This bearing carries the inner end of the rack-pinion shaft in a hand-cranked sausage stuffer. Its seat is a 30 H7 bore through an aluminium wall 17 mm thick; the bore is that large because the pinion, 29.6 mm across, passes through it at assembly. The bearing goes in afterwards from the outer side, where a face 36 mm across is machined. Measured inward from that face, a 20 mm collar on the 14.96 mm shaft begins at 16.3 mm; the shaft ends 3 mm outside the face. The radial load is 2 kN in hard use and 5 kN if the crank is forced, at hand speed and with grease. When the user pushes the crank on, the collar also presses the bearing outward with about 150 N, and nothing stands behind it. We need 3,000 a year.

The awkward load here is the 150 N that tries to push the bush back out the way it came in. Only the press fit resists it, so the fit decides how the piece is made. I turn it from phosphor bronze and hold the seat to 30.035 to 30.050 mm. That is at least 0.014 mm tight in the largest H7 bore. An ordinary turning tolerance could leave it loose, so every piece is gauged, and the push-out force still has to be tested.

Pressing closes the bore, so I make it 15.04 mm. The bush reaches 16 mm into the wall, which leaves 0.3 mm of play to the collar. A 35 mm flange, 3 mm thick, sets that depth and carries the bearing out to the shaft's end. At 5 kN the pressure is about 5,000 / (15 x 18.5) = 18 MPa, which bronze takes at hand speed. A chamfer on the inner end starts it straight.

CAD program (OpenSCAD, mm):

```openscad
// Pinion bush. The flange lies under z = 0.

$fn = 96;

BUSH_ID = 15;
BUSH_L = 16;
BUSH_FLANGE = 3;
PINION_BUSH_D = 30;
PINION_FLANGE_D = 35;
PINION_BUSH_PRESS = 0.04;  // also added to its bore, which closes as it is pressed in

bore = (BUSH_ID + PINION_BUSH_PRESS) / 2;
seat = (PINION_BUSH_D + PINION_BUSH_PRESS) / 2;
flange = PINION_FLANGE_D / 2;

rotate_extrude()
    polygon([
        [bore, -BUSH_FLANGE],
        [flange, -BUSH_FLANGE],
        [flange, 0],
        [seat, 0],
        [seat, BUSH_L - 1.5],
        [seat - 0.5, BUSH_L],
        [bore + 0.5, BUSH_L],
        [bore, BUSH_L - 0.5],
    ]);
```
